Enamelled wire, 0.53 mm thick, is wound by needle into the four slots of a small motor's stator. Each slot needs a lining between wire and bare iron.

- The stack is 30.5 mm long. A moulded insulator 3 mm thick lies on each end, with openings that match the slots and have chamfered edges.
- Slot corners, in mm from the shaft's axis: (20, 17.9), (26.5, 7.5), (32.7, 7.5), (27.5, 27.5), then the same mirrored about the 45° line. The back corner has a 27 mm radius, the others 1 mm.
- The mouth between the two pole tips must stay open 3 mm wide for the needle; one tip is cut back 1.5 mm behind its corner. A separate wedge closes it afterwards and laps over the lining's edges.
- 120 V mains; up to 130 °C; varnished and baked with the winding.
- It is pushed in endways by hand. 12,000 are needed a year.

Film is thin, yet stiff enough to be pushed into a finished slot, and every tenth of a millimetre is taken from the copper. I use polyester film 0.25 mm thick, cut flat and creased hot over a form, so that it keeps the slot's shape while it is pushed in.

The section follows the slot's outline from one side of the mouth round the back to the other. Its edges stop 3 mm apart, which leaves the mouth free for the needle and gives the wedge an edge to lap on each side.

The length is 30.5 + 2 x 3 = 36.5 mm. The liner therefore ends flush with both insulators, and a turn that leaves the slot has 3 mm of film beyond the iron's edge. The outline is plain, without cuffs or folds at the ends, because the insulators already cover the iron there.

The part in OpenSCAD (millimetres):

```openscad
// Slot liner.

$fn = 360;

STACK = 30.5;
NECK = 15;
POLE_TIP = [20, 17.9];
SLOT_BACK = 27.5;
HALF_SLOT = [POLE_TIP, [26.5, NECK / 2], [32.7, NECK / 2]];
SLOT = concat(
    HALF_SLOT,
    [[SLOT_BACK, SLOT_BACK]],
    [for (p = reverse(HALF_SLOT)) [p.y, p.x]]
);
SLOT_RADII = [1, 1, 27, 1, 1];
SADDLE = 3;
LINER_T = 0.25;
LINER_L = STACK + 2 * SADDLE;

function reverse(list) = [for (i = [len(list) - 1 : -1 : 0]) list[i]];

function heading(a, b) = atan2(b.y - a.y, b.x - a.x);

// Unit vector to the right of a heading
function right(h) = [sin(h), -cos(h)];

// Arc of a right-hand bend at b, at a depth into the metal from the face with radius r
function bend(a, b, c, r, depth) =
    let (
        h = heading(a, b),
        turn = (h - heading(b, c) + 360) % 360,
        centre = b - r * tan(turn / 2) * [cos(h), sin(h)] + r * right(h),
        steps = ceil($fn * turn / 360)
    )
    [for (i = [0 : steps]) centre - (r - depth) * right(h - turn * i / steps)];

// One face of the sheet, from end to end
function face(points, radii, depth) =
    let (last = len(points) - 1)
    concat(
        [points[0] + depth * right(heading(points[0], points[1]))],
        [for (i = [1 : last - 1])
            each bend(points[i - 1], points[i], points[i + 1], radii[i - 1], depth)],
        [points[last] + depth * right(heading(points[last - 1], points[last]))]
    );

// Section of bent sheet: one face runs through the points, and the metal lies to its right.
// All bends turn right.
module strip(points, radii, thickness) {
    polygon(concat(
        face(points, radii, 0),
        reverse(face(points, radii, thickness))
    ));
}

module liner_section() {
    strip(reverse(SLOT), SLOT_RADII, LINER_T);
}

module liner() {
    linear_extrude(height = LINER_L, center = true)
        liner_section();
}

liner();
```
